When a motor drawer closes on a finger, this bar over the opening must be pushed back and work a switch. Datum: middle of the opening's top edge, at the front; y rearwards, z up.

- It fills a gap in the bezel 152 mm wide, z 0 to 5, flush with a front curved to a 700 mm radius in plan. The bezel's wall is 2.5 mm thick.
- Two switches at x ±50, z 5.5, on a board whose face is at y 18. Their 3.5 mm stems reach forward to y 8.5, travel 0.3 mm and trip at 2.5 N.
- Either switch stops the drawer, wherever along the bar the finger is.
- Nothing below z 0, where plates pass.
- It must not fall out forwards. Flame-retardant; wiped with ethanol.
- 1,000 a year.

The bar rides on the switches themselves. Two hubs with 3.43 mm bores push onto the 3.5 mm stems, so no hinge or return spring is needed. The hubs rise behind the bezel's wall above the gap, which keeps the bar in, and stand 0.6 mm off that wall, twice the switch travel.

The face is a 2.5 mm curved wall with 0.4 mm gaps at the ends and top. Behind it a 2.6 mm rib runs the full length, about 10 mm deep at the middle. A finger at mid-span needs 5 N to trip both switches, and the bar then bends by about 0.1 mm, so the push reaches the stems.

PC-ABS V0 meets the fire requirement. Face, rib and cored hubs all draw along y, so a plain two-part injection mould makes it.

CAD program (FreeCAD, mm):

```python
"""Trip bar. The brief's datum, the middle of the opening's top edge at the front, lies at (0, -62, 163.5) here."""

import math

import FreeCAD as App
import Part
from FreeCAD import Vector

WIDTH = 171
HEIGHT = 362
FRONT = -62
CROWN = 700
WALL = 2.5
DRAFT = 0.6
LINTEL_Z = 163.5
BAR_W = 152
BAR_TOP = 168.5
PANEL_Y = -44
TRIPS = [(50, 169), (-50, 169)]
STEM_D = 3.5
STEM_FOOT = 5
STEM_TIP = 9.5
KEY_PLAY = 0.6
FORE = Vector(0, -1, 0)


def block(xs, ys, zs):
    return Part.makeBox(xs[1] - xs[0], ys[1] - ys[0], zs[1] - zs[0], Vector(xs[0], ys[0], zs[0]))


def crown(apex, wall=0):
    """All that lies behind the curved front, or behind its wall."""
    return Part.makeCylinder(CROWN - wall, 4 * HEIGHT, Vector(0, apex + CROWN, -2 * HEIGHT))


def socket(point, length, d=6.4):
    """A hub from point forward that is pushed on a switch's stem."""
    hub = Part.makeCone(d / 2 - 0.15, d / 2, length, point, FORE)
    return hub.cut(Part.makeCylinder((STEM_D - 0.07) / 2, STEM_TIP - STEM_FOOT, point, FORE))


def behind_bar():
    """The room behind the trip bar's face; above the bar it stays clear of the bezel's wall."""
    clearance = block((-WIDTH, WIDTH), (FRONT, 0), (BAR_TOP - 0.4, HEIGHT))
    clearance = clearance.cut(crown(FRONT, WALL + KEY_PLAY))
    return crown(FRONT, WALL).cut(clearance)


def rib_section(y, inset=0):
    """The rib's outline at y, drawn in by inset on all sides."""
    x = BAR_W / 2 - 0.4 - inset
    low, high = LINTEL_Z + inset, LINTEL_Z + 2.6 - inset
    return Part.makePolygon([
        Vector(-x, y, low),
        Vector(x, y, low),
        Vector(x, y, high),
        Vector(-x, y, high),
        Vector(-x, y, low),
    ])


foot = PANEL_Y - STEM_FOOT
bar = block((-BAR_W / 2 + 0.4, BAR_W / 2 - 0.4), (FRONT - 1, foot), (LINTEL_Z, BAR_TOP - 0.4))
bar = bar.common(crown(FRONT))
bar = bar.cut(crown(FRONT, WALL))

# a rib, and two hubs that reach up behind the bezel and keep the bar in
inset = (foot - FRONT) * math.tan(math.radians(DRAFT))
back = Part.makeLoft([rib_section(FRONT), rib_section(foot, inset)], True, True)
for x, z in TRIPS:
    point = Vector(x, foot, z)
    hub = socket(point, 12, 7)
    hub = hub.cut(Part.makeCone(1.4, 1.3, 7, point, FORE))
    back = back.fuse(hub)
back = back.common(behind_bar())

result = bar.fuse(back).removeSplitter()
Part.show(result)
```
